- Protects finished workpieces from the steel of a vibrating screen's feed tray, onto which a finishing bowl drops them with their media.
- Heights are from the floor.
- Tray: welded from 3 mm sheet, 474 mm wide inside. The floor rises 4° from 476 mm at its open front edge to 496 mm at an upright back, 283 mm behind. On each side a wall carries a wing that slopes outward and up at 38°. Weld beads run along the inner corners.
- The back has a round cut whose lowest point is at 529 mm.
- The bowl's spout passes over that cut. It is 420 mm wide, with its underside curved to a 600 mm radius and lowest at 550 mm.
- Up to 35 kg arrives at once, 1,000 kg an hour, with compound water at up to 35 °C. The tray shakes at 24 Hz.
- Demand: 60 trays a year.

Workpieces must not meet bare steel, neither on the faces nor at the edges they pass over. Polyurethane is soft enough not to nick them and stands up to wet, sliding media.

It is sprayed into the finished tray. At 60 a year a mould would not pay, and a sprayed coat follows the weld beads and the scatter of a welded tray while bonding to all of it.

The coat is 4 mm thick on floor, back, walls and the upper faces of the wings. That leaves 466 mm between the walls, 23 mm on each side of the spout. It wraps 2 mm over the floor's front edge, the wings' free edges and the cut in the back. The cut's lowest point rises to 531 mm, still 19 mm under the spout.

The inner corners are filled to an 8 mm radius, which covers the weld beads. The tray's underside stays uncoated, since no workpiece touches it.

The part in OpenSCAD (millimetres):

```openscad
// Tray lining.

$fn = 96;
eps = 0.1;

SHEET = 3;  // sheet of the tray
BEND = 3;   // its inner bend radius
LINING = 4; // sprayed polyurethane: on the faces,
WRAP = 2;   // round the free edges,
COVE = 8;   // and its radius over the weld beads
BOX_TOP = 588;
TRAY_X = 240;
TRAY_FROM = 1278;
TRAY_TO = 1566;
TRAY_Z = 473;
TRAY_SLOPE = 4;
SCOOP_END_Z = 578;
SCOOP_LOW_Z = 529;
WING_ROOT_Z = 596;
WING_ANGLE = 38;
WING_ROOT = 10;
WING_LENGTH = 145;
WING_TAPER = [14, 22];
WING_RADIUS = 18;

depth = SHEET + LINING;
back = TRAY_TO - depth;

// Height of the tray's floor, depth above its underside.
function tray_z(y, depth = 0) =
    TRAY_Z + (y - TRAY_FROM) * tan(TRAY_SLOPE) + depth / cos(TRAY_SLOPE);

// Points of an arc in equal steps.
function arc(centre, radius, from, to, steps = 24) =
    [for (k = [0:steps]) let (a = from + (to - from) * k / steps)
        centre + radius * [cos(a), sin(a)]];

// Section point (x, z), u along the wing and v above its underside.
function on_wing(u, v) =
    [TRAY_X + u * cos(WING_ANGLE) - v * sin(WING_ANGLE),
     WING_ROOT_Z + u * sin(WING_ANGLE) + v * cos(WING_ANGLE)];

// The round cut in the tray's back, which clears the spout of the finishing bowl.
module scoop(grow = 0) {
    rise = SCOOP_END_Z - SCOOP_LOW_Z;
    radius = (pow(TRAY_X - SHEET, 2) + pow(rise, 2)) / (2 * rise);
    translate([0, TRAY_TO + 2 * eps, SCOOP_LOW_Z + radius])
        rotate([90, 0, 0])
            cylinder(r = radius - grow, h = depth + 2 * COVE + 2 * eps, $fn = 720);
}

// The steel floor and back of the tray, with all the space under and behind them.
module tray_floor() {
    front = TRAY_FROM + WRAP;
    bend_y = TRAY_TO - SHEET - BEND;
    difference() {
        rotate([90, 0, 90])
            linear_extrude(2 * (TRAY_X - SHEET + eps), center = true)
                polygon(concat(
                    [[TRAY_FROM - WRAP, tray_z(TRAY_FROM - WRAP)],
                     [front, tray_z(front)],
                     [front - SHEET * sin(TRAY_SLOPE), tray_z(front) + SHEET * cos(TRAY_SLOPE)]],
                    arc([bend_y, tray_z(bend_y, SHEET + BEND)], BEND, TRAY_SLOPE - 90, 0),
                    [[TRAY_TO - SHEET, WING_ROOT_Z],
                     [TRAY_TO + eps, WING_ROOT_Z],
                     [TRAY_TO + eps, TRAY_Z - 2 * WRAP],
                     [TRAY_FROM - WRAP, TRAY_Z - 2 * WRAP]]));
        scoop();
    }
}

// Plan of a wing; grow moves its free edges outward.
module wing(grow = 0, root = WING_ROOT) {
    tip = WING_LENGTH + grow;
    part = (root - WING_ROOT) / (tip - WING_ROOT);
    front = TRAY_FROM - grow;
    rear = TRAY_TO + grow;
    root_front = [root, front + WING_TAPER[0] * part];
    root_rear = [root, rear - WING_TAPER[1] * part];
    hull() {
        offset(r = WING_RADIUS) offset(delta = -WING_RADIUS)
            polygon([root_front, [tip, front + WING_TAPER[0]],
                     [tip, rear - WING_TAPER[1]], root_rear]);
        // the root's corners stay sharp
        polygon([root_front, [tip / 2, (front + rear) / 2], root_rear]);
    }
}

// The lining of a side of the tray with its wing, on the +x side.
module side() {
    bend = [TRAY_X + BEND, WING_ROOT_Z - BEND * tan((90 - WING_ANGLE) / 2)];
    translate([0, TRAY_TO, 0])
        rotate([90, 0, 0])
            linear_extrude(TRAY_TO - TRAY_FROM)
                polygon(concat(
                    [[TRAY_X - SHEET, TRAY_Z - WRAP]],
                    arc(bend, BEND + SHEET, 180, 90 + WING_ANGLE),
                    [on_wing(WING_ROOT + eps, SHEET), on_wing(WING_ROOT + eps, depth)],
                    arc(bend, BEND + depth, 90 + WING_ANGLE, 180),
                    [[TRAY_X - depth, TRAY_Z - WRAP]]));
    translate([TRAY_X, 0, WING_ROOT_Z])
        rotate([0, -WING_ANGLE, 0])
            difference() {
                linear_extrude(depth) wing(WRAP);
                translate([0, 0, -eps])
                    linear_extrude(SHEET + eps) wing(0, WING_ROOT - eps);
            }
}

// A ball with its poles on the x axis.
module ball(radius) {
    rotate([0, 90, 0])
        rotate_extrude()
            intersection() {
                circle(radius);
                translate([0, -radius]) square(2 * radius);
            }
}

// The space inside the lining, open at the front and the top.
module room() {
    hull()
        for (x = [-1, 1] * (TRAY_X - depth - COVE), y = [TRAY_FROM - COVE, back - COVE])
            for (z = [tray_z(y, depth + COVE), BOX_TOP + COVE])
                translate([x, y, z]) ball(COVE);
}

module lining() {
    difference() {
        union() {
            difference() {
                translate([-(TRAY_X - SHEET), TRAY_FROM, TRAY_Z - WRAP])
                    cube([2 * (TRAY_X - SHEET), TRAY_TO - TRAY_FROM, BOX_TOP - TRAY_Z + WRAP]);
                room();
                scoop(WRAP);
            }
            side();
            mirror([1, 0, 0]) side();
        }
        tray_floor(); // nothing outside the floor's bend
    }
}

lining();
```
